- Closes the rear of a small quartz-crystal sensor head inside a vacuum chamber, and screens the contact in it from coating and plasma.
- It comes off by hand when the contact is soldered or checked.
- Datum: the rear face of the sensor body, 23 mm across.
- Inside thread M18 × 0.5 from that face, 6 mm deep, the last 1.3 mm being a relief.
- The live contact leaf lies 7.7 mm inside the face and must not be touched.
- On one side a holding block lies 0.5 mm in front of the face, outside the body.
- The body has its own vent hole. No load but finger torque. One per machine.

What is needed is a plain threaded lid that conducts, stays clean in vacuum and starts easily by hand. I turn it from 304 bar: thread, part off, face the back.

The threaded spigot is 4.5 mm long. That keeps it out of the relief at the bottom of the thread and 3.2 mm away from the live leaf. After its own relief of 1.3 mm and the chamfer at the tip, 2.8 mm of thread is left, more than five turns at this fine pitch, which is ample for finger torque.

The rim is 25 mm across and 1.5 mm thick. It stops on the body's rear face and stands out 1 mm all round, so fingers can turn it without a tool. It lies wholly behind that face and so passes the holding block. The outer edge is chamfered 0.4 mm. The disc has no hole, because the body is vented already.

The model, in build123d:

```python
"""Sensor back."""

from math import copysign
from build123d import *

RELIEF = {0.5: 1.3, 0.7: 1.3, 0.75: 1.3, 1: 2, 1.5: 3.15}  # pitch: width of the groove in which a thread ends
BACK_THREAD_L = 4.5
RIM_D = 25
RIM_T = 1.5
HOLDER_THREAD = (18, 0.5)
UP = (Align.CENTER, Align.CENTER, Align.MIN)


def outline(points, plane=Plane.XZ):
    with BuildSketch(plane) as sketch:
        Polygon(*points, align=None)
    return sketch.sketch


def turn(*points):
    revolve(outline(points), Axis.Z)


def disc(diameter, low, high, mode=Mode.ADD):
    with Locations((0, 0, low)):
        Cylinder(diameter / 2, high - low, align=UP, mode=mode)


def spigot(size, pitch, shoulder, tip):
    """A threaded end, with a relief at its shoulder and a chamfer at its tip."""
    r, lead, way = size / 2, round(0.7 * pitch + 0.01, 1), copysign(1, tip - shoulder)
    neck = shoulder + way * RELIEF[pitch]
    turn((0, shoulder), (r - lead, shoulder), (r - lead, neck), (r, neck), (r, tip - way * lead), (r - lead, tip), (0, tip))


with BuildPart() as back:
    disc(RIM_D, -RIM_T, 0)
    chamfer(back.edges().sort_by(Axis.Z)[0], 0.4)
    spigot(*HOLDER_THREAD, 0, BACK_THREAD_L)

result = back.part
```
